In a plug-in motor starter, a hand lever switches the breaker through a push link. We need a tie from the breaker's cradle to the lever's base, so that over half of the link's force bypasses the thin sheet frame.

Measure X outward from the outer face of the cradle's cheek, Y forward from the unit's back and Z up from its floor. The cheek, 2 mm S355, is flat over Y 10 to 56 and up to Z 258. The base has an M5 thread at X −9.8, Z 224. It is reached from behind, through a post whose rear face is at Y 198.

A rocking lever sweeps X 0.2 to 3.2, as far as Y 99 and Z 225. An interlock bar slides at X 3.4.

With 150 N on a blocked hand lever, the tie is stretched by 0.72 kN. It works in a dry indoor cabinet. We build 20,000 a year, with one tie each.

The tie has 3.4 mm between cheek and interlock bar, so it is a flat blade of 3 mm sheet, which leaves 0.4 mm. DC01 bends easily and can be spot welded to the cheek. A die cuts the blank, and a brake bends its foot.

- **Blade:** 26 mm high, with its lower edge at Z 230, 5 mm above the rocking lever's sweep. It overlaps the cheek by 44 mm, which gives room for the welds.
- **Slope:** from Y 110, beyond the lever, it drops 19 mm to the level of the screw.
- **Foot:** it turns inward and lies flat on the post, with a 5.5 mm hole for the M5 screw.

The weak spot is the blade beside the bend, because the screw pulls 11.3 mm off its middle. If the foot were free to tilt, that would give 720 × 11.3 / (26 × 3² / 6) = 209 MPa. The pull itself adds 720 / (26 × 3) = 9 MPa, which makes 218 MPa. DC01 can yield from 140 MPa, so with a free foot the blade would yield. The screw clamps the foot to the post and lowers this; a pull test must show by how much. It has to be by 36%, to 140 MPa. Most DC01 is stronger than that, so raise the pull in step with the test tie's own yield strength: for sheet that yields at 210 MPa, to 720 × 210 / 140 = 1,080 N. If the tie stays bent after that, make it of 3 mm S355MC, which yields only from 355 MPa and carries even the 218 MPa.

CAD program (OpenSCAD, mm):

```openscad
// Cradle strut. Y and Z are as in the brief, but X runs inward here, and the cheek's outer face lies at X = -162.8.

$fn = 96;

THICK = 2;
PLAY = 0.2;
CLEAR_5 = 5.5;
POST_Y = 200;
BAIL_T = 3;
STRUT_T = 3;
STRUT_W = 26;
STRUT_Z = 243;
STRUT_YS = [12, 110, 180];  // where it starts, and where it slopes down to the handle's base
HANDLE_AT = [-153, 238, 162];
HANDLE_W = 26;
BASE_SCREWS = [-78, 62];
BAIL_X = [HANDLE_AT[0] - HANDLE_W / 2, -25];
CRADLE_X = [BAIL_X[0] + BAIL_T + PLAY, BAIL_X[1] - BAIL_T - PLAY];
eps = 0.01;

half = STRUT_W / 2;
mid = STRUT_T / 2;
x = CRADLE_X[0] - mid;
face = POST_Y - THICK;
level = HANDLE_AT[2] + BASE_SCREWS[1];
tab_end = HANDLE_AT[0] + 9;
line = [
    [STRUT_YS[0], STRUT_Z, 3],
    [STRUT_YS[1], STRUT_Z, 20],
    [STRUT_YS[2], level, 20],
    [face - 10, level, 0]
];

function unit(v) = v / norm(v);

// The points of an arc of radius r that rounds the corner b between a and c.
function rounded(a, b, c, r) =
    let (
        u = unit(a - b),
        v = unit(c - b),
        angle = acos(u * v),
        centre = b + unit(u + v) * r / sin(angle / 2),
        from = b + u * r / tan(angle / 2) - centre,
        first = atan2(from[1], from[0]),
        turn = (180 - angle) * sign(cross(b - a, c - b)),
        steps = ceil($fn * abs(turn) / 360)
    )
    [for (i = [0 : steps]) centre + r * [cos(first + turn * i / steps), sin(first + turn * i / steps)]];

// A polygon; a third number at a corner is its radius.
module outline(corners) {
    n = len(corners);
    flat = [for (c = corners) [c[0], c[1]]];
    polygon([
        for (i = [0 : n - 1])
            let (r = len(corners[i]) > 2 ? corners[i][2] : 0)
            each r > 0
                ? rounded(flat[(i + n - 1) % n], flat[i], flat[(i + 1) % n], r)
                : [flat[i]]
    ]);
}

module side() {
    translate([x - mid, 0, 0])
        rotate([90, 0, 90])
            linear_extrude(STRUT_T)
                outline([
                    for (p = line) [p[0], p[1] + half, p[2]],
                    for (i = [len(line) - 1 : -1 : 0]) [line[i][0], line[i][1] - half, line[i][2]]
                ]);
}

// The bend and the tab that is screwed to the handle's base.
module tab() {
    translate([0, 0, level - half])
        linear_extrude(STRUT_W)
            outline([
                [x - mid, face - 10 - eps],
                [x - mid, face, 2 * STRUT_T],
                [tab_end, face],
                [tab_end, face - STRUT_T],
                [x + mid, face - STRUT_T, STRUT_T],
                [x + mid, face - 10 - eps]
            ]);
}

difference() {
    union() {
        side();
        tab();
    }
    translate([HANDLE_AT[0], face + eps, level])
        rotate([90, 0, 0])
            cylinder(d = CLEAR_5, h = STRUT_T + 2 * eps);
}
```
